- Parts a cabinet's solvent bay from its electrical bay; no vapour may pass. 20 a year.
- Datum: the solvent-side plane, the floor's top, and the inner face of the back panel.
- Above: two cross rails and a flange between them, undersides at 608 mm. In front: the closed doors, 844 mm from the back panel.
- Floor and rails take M5 screws 22.5 and 827.5 mm from the back panel, 18 mm to the electrical side of the datum plane.
- The back panel has M5 clearance holes on that same line, at heights 83, 303 and 523 mm.
- Three pumps of 0.35 kg hang on the solvent side, 115, 205 and 295 mm from the back panel. Each has two M4 screws, at heights 467 and 539 mm.
- Foam strips will close the joints: 3 mm thick above, 2 mm at the back. A 20 mm wide strip runs round the solvent side.
- It slides in from the front. Solvent splashes are possible.

A wall of this size must be flat, tight and stiff enough for three small pumps. One sheet of 2 mm DC01, laser-cut and folded on all four sides, does that without a frame. Powder coating protects it.

It measures 840.5 x 605 mm. That leaves 3 mm above and 2 mm behind for the foam, and 1.5 mm to the doors.

All flanges point to the electrical side, so the solvent face stays plain for the surrounding seal and the pumps. Top, bottom and rear flanges are 30 mm deep, because their screws sit 18 mm from the face and need metal beyond them. The front flange takes no screws; 14 mm stiffens the edge.

The top and bottom flanges have 5.5 mm clearance holes. For the back panel there are three seats for M5 rivet nuts, and for the pumps six for M4, since 2 mm of sheet is too thin for a good thread. The pumps' six holes go right through the wall, and an ordinary rivet nut is open behind, so vapour could creep along its thread. These six are therefore closed-end rivet nuts, set in a solvent-resistant sealant that fills the gap round their bodies. They fit the same 6.1 mm holes. The pumps' screws must end short of the closed end, or they won't clamp.

The model, in OpenSCAD:

```openscad
/* Divider. The back panel is screwed to its rear flange over a foam strip.
The origin is the middle of the solvent face, 302.5 above the floor and 422.25 in front of the back panel; x runs to the front, y up, z to the electrical side. */

$fn = 96;

DEPTH = 850;
TUBE = 45;
FLOOR_GAP = 50;
BASE_TOP = 750;
PLATE = 2;
OUT_Y = DEPTH / 2;
POST_Y = OUT_Y - TUBE / 2;
SILL = FLOOR_GAP + TUBE;
DOOR_HEAD = BASE_TOP - TUBE;
FLOOR = SILL + PLATE;
BASE_MID = (FLOOR_GAP + BASE_TOP) / 2;
PANEL_GAP = 2;
BAY_GAP = 3;
PANEL_SCREWS = [-220, 0, 220];  // heights about a post's middle
DIVIDER_X = 6;
DIVIDER_SCREW_X = -12;
DIVIDER_FLANGE = 30;
DIVIDER_Y = [-417.5, OUT_Y - PANEL_GAP];
PUMPS = [for (y = [130, 220, 310]) [y, 600]];
SIDES = [-1, 1];
CLEAR_M5 = 5.5;

BAY_HEIGHT = DOOR_HEAD - BAY_GAP - FLOOR;
BAY_MID = (DOOR_HEAD - BAY_GAP + FLOOR) / 2;
PUMP_SCREW = 36;
DIVIDER_LENGTH = DIVIDER_Y[1] - DIVIDER_Y[0];
DIVIDER_MID = (DIVIDER_Y[0] + DIVIDER_Y[1]) / 2;
RIVET_BODY_M4 = 6.1;
RIVET_BODY_M5 = 7.1;

SCREW_Z = DIVIDER_X - DIVIDER_SCREW_X;
eps = 0.1;


// Section of a flange bent up from a sheet's edge at x = 0, inside radius t.
module fold(t, high) {
    angles = [for (i = [0:24]) -90 + i * 90 / 24];
    polygon(concat(
        [[-t, 0]],
        [for (a = angles) [2 * t * cos(a), 2 * t + 2 * t * sin(a)]],
        [[2 * t, high], [t, high]],
        [for (i = [24:-1:0]) [t * cos(angles[i]), 2 * t + t * sin(angles[i])]],
        [[-t, t]]
    ));
}


// A panel, outer face on z = 0, with flanges of these outside heights on its +x, +y, -x and -y edges.
module tray(w, h, t, flanges) {
    half = [w / 2 - 2 * t, h / 2 - 2 * t];
    translate([-half[0], -half[1], 0])
        cube([2 * half[0], 2 * half[1], t]);
    for (k = [0:3])
        rotate([0, 0, 90 * k])
            translate([half[k % 2], 0, 0])
                rotate([90, 0, 0])
                    linear_extrude(2 * half[1 - k % 2], center = true)
                        fold(t, flanges[k]);
}


// A hole through one sheet thickness, centred in the sheet.
module drill(d) {
    cylinder(d = d, h = PLATE + 2 * eps, center = true);
}


difference() {
    tray(DIVIDER_LENGTH, BAY_HEIGHT, PLATE, [14, DIVIDER_FLANGE, DIVIDER_FLANGE, DIVIDER_FLANGE]);

    for (s = SIDES, x = [-POST_Y, POST_Y])
        translate([DIVIDER_MID + x, s * (BAY_HEIGHT - PLATE) / 2, SCREW_Z])
            rotate([90, 0, 0])
                drill(CLEAR_M5);

    // closed-end rivet nuts, set in sealant: they pierce the wall between the bays
    for (p = PUMPS, s = SIDES)
        translate([DIVIDER_MID - p[0], p[1] - BAY_MID + s * PUMP_SCREW, PLATE / 2])
            drill(RIVET_BODY_M4);

    // rivet nuts for the back panel
    for (z = PANEL_SCREWS)
        translate([-(DIVIDER_LENGTH - PLATE) / 2, BASE_MID + z - BAY_MID, SCREW_Z])
            rotate([0, 90, 0])
                drill(RIVET_BODY_M5);
}
```
